A model helicopter's swashplate has an outer ring that must rise and tilt but not turn with the rotor. This part holds it by a pin.

Datum: mast axis, x forward; z = 0 at the swashplate's centre in mid-travel.

- The pin is 2 mm thick, lies along x on the centre plane, and reaches from x = -15.4 to -27.4.
- It rises and falls 4.2 mm, and tilts 12 degrees up or down about the swashplate's centre, which rises and falls with it.
- Sideways load on the pin: about 3 N.
- Two frame halves offer pairs of boss faces, 4 mm apart across the centre plane. Screws of 2.2 mm cross them at x = -27.5 and -35.5, z = -21.5.
- Servo cases fill the space below z = -25.5.
- Beside the swashplate, parts turning with the mast stay within 20 mm of it. The blade grips sweep round further out, from about z = 35 up.
- Outdoor use, damp and dust. 5,000 a year.

The pin must slide freely up and down and find a wall on either side. A slot 2.2 mm wide gives it 0.2 mm of play. With lift and tilt both fully down, the pin's underside comes to about z = -10.9; the slot ends at -12.

The slotted post stands at x = -22.5 to -26.5, outside the parts that turn beside the swashplate and still within the pin's reach. Its top, at z = 24, stays about 11 mm below the blade grips. It is 4 mm deep and, along the slot, 6 mm or more wide, which leaves at least 1.9 mm of wall on each side.

A flat foot, 4 mm thick, fills the gap between the bosses and takes both screws, so the post can't swing. Its underside stays 1 mm above the servos. With 3 N at the highest pin position, the neck sees 3 x 27 / 10.7 = 7.6 MPa.

Glass-filled nylon is stiff enough and needs no grease. Moulded flat, with the parting on the centre plane, it needs one slide, for the slot.

The model, in build123d:

```python
"""Swash guide. The brief's z = 0 lies at z = 168 here; x and y are the same."""

import math
from build123d import *

LARGE_CLEAR = 2.3
GUIDE_SCREWS, GUIDE_FOOT_T = ((-27.5, 146.5), (-35.5, 146.5)), 4
GUIDE_X, GUIDE_T, GUIDE_TOP, GUIDE_SLOT = -22.5, 4, 192, (156, 189)
X, Y, Z = Vector(1, 0, 0), Vector(0, 1, 0), Vector(0, 0, 1)
CUT = Mode.SUBTRACT


def outline(corners):
    """A face through corners (a, b) or (a, b, radius)."""
    points, spans, edges = [Vector(c[0], c[1]) for c in corners], [], []
    for k, (corner, here) in enumerate(zip(corners, points)):
        radius = corner[2] if len(corner) > 2 else 0
        back, ahead = (points[k - 1] - here).normalized(), (points[(k + 1) % len(points)] - here).normalized()
        half = math.radians(back.get_angle(ahead)) / 2
        reach, rise = radius / math.tan(half), radius / math.sin(half) - radius
        spans.append((here + back * reach, here + (back + ahead).normalized() * rise, here + ahead * reach) if radius else (here,))
    for span, following in zip(spans, spans[1:] + spans[:1]):
        if len(span) == 3:
            edges.append(Edge.make_three_point_arc(*span))
        if (following[0] - span[-1]).length > 1e-6:
            edges.append(Edge.make_line(span[-1], following[0]))
    return Face(Wire(edges))


def both_sides(half):
    """Corners mirrored about a = 0."""
    return half + [(-c[0], *c[1:]) for c in half[::-1] if c[0]]


def lozenge(start, end, d_start, d_end=None):
    """Two circles and their common tangents."""
    p, q, r, s = Vector(*start), Vector(*end), d_start / 2, (d_end or d_start) / 2
    way = (q - p).normalized()
    left, right = (way.rotate(Axis.Z, side * math.degrees(math.acos((r - s) / (q - p).length))) for side in (1, -1))
    return Face(Wire([Edge.make_three_point_arc(p + left * r, p - way * r, p + right * r), Edge.make_line(p + right * r, q + right * s),
                      Edge.make_three_point_arc(q + right * s, q + way * s, q + left * s), Edge.make_line(q + left * s, p + left * r)]))


def several(things):
    return things if isinstance(things, list) else [things]


def slab(faces, axis, start, end, mode=Mode.ADD, taper=0):
    """Extrudes a face, or a list of them, from start to end along x, y or z; their a and b are the two other axes, in order."""
    way, plane = {"x": (X, Plane.YZ), "y": (Y, Plane.XZ), "z": (Z, Plane.XY)}[axis]
    placed = [Pos(way * start) * plane.location * face for face in several(faces)]
    extrude([face if face.normal_at().dot(way) * (end - start) > 0 else -face for face in placed], abs(end - start), taper=taper, mode=mode)


def peg(at, along, d, length, mode=Mode.ADD, taper=0):
    """A round boss that stands on a point, or on each of a list of them."""
    planes, narrow = [Plane(point, z_dir=along) for point in several(at)], d / 2 - length * math.tan(math.radians(taper))
    add([Solid.make_cone(d / 2, narrow, length, plane) if taper else Solid.make_cylinder(d / 2, length, plane) for plane in planes], mode=mode)


def hole(at, along, d, depth):
    peg(at, along, d, depth, CUT)


back, foot = GUIDE_X - GUIDE_T, GUIDE_SCREWS[0][1]
with BuildPart() as guide:
    slab(outline(both_sides([(2, foot + 4.5), (3.4, foot + 7.5, 2), (3, GUIDE_TOP, 2.9)])), "x", back, GUIDE_X)
    slab(outline([(GUIDE_X, foot - 3, 1), (GUIDE_X, foot + 6), (back - 0.5, foot + 6), (-38.5, foot + 3, 2), (-38.5, foot - 3, 2)]), "y", -GUIDE_FOOT_T / 2, GUIDE_FOOT_T / 2)
    slab(lozenge((0, GUIDE_SLOT[0] + 1.1), (0, GUIDE_SLOT[1] - 1.1), 2.2), "x", back, GUIDE_X, CUT)
    for x, z in GUIDE_SCREWS:
        hole((x, -3, z), Y, LARGE_CLEAR, 6)

result = guide.part
```
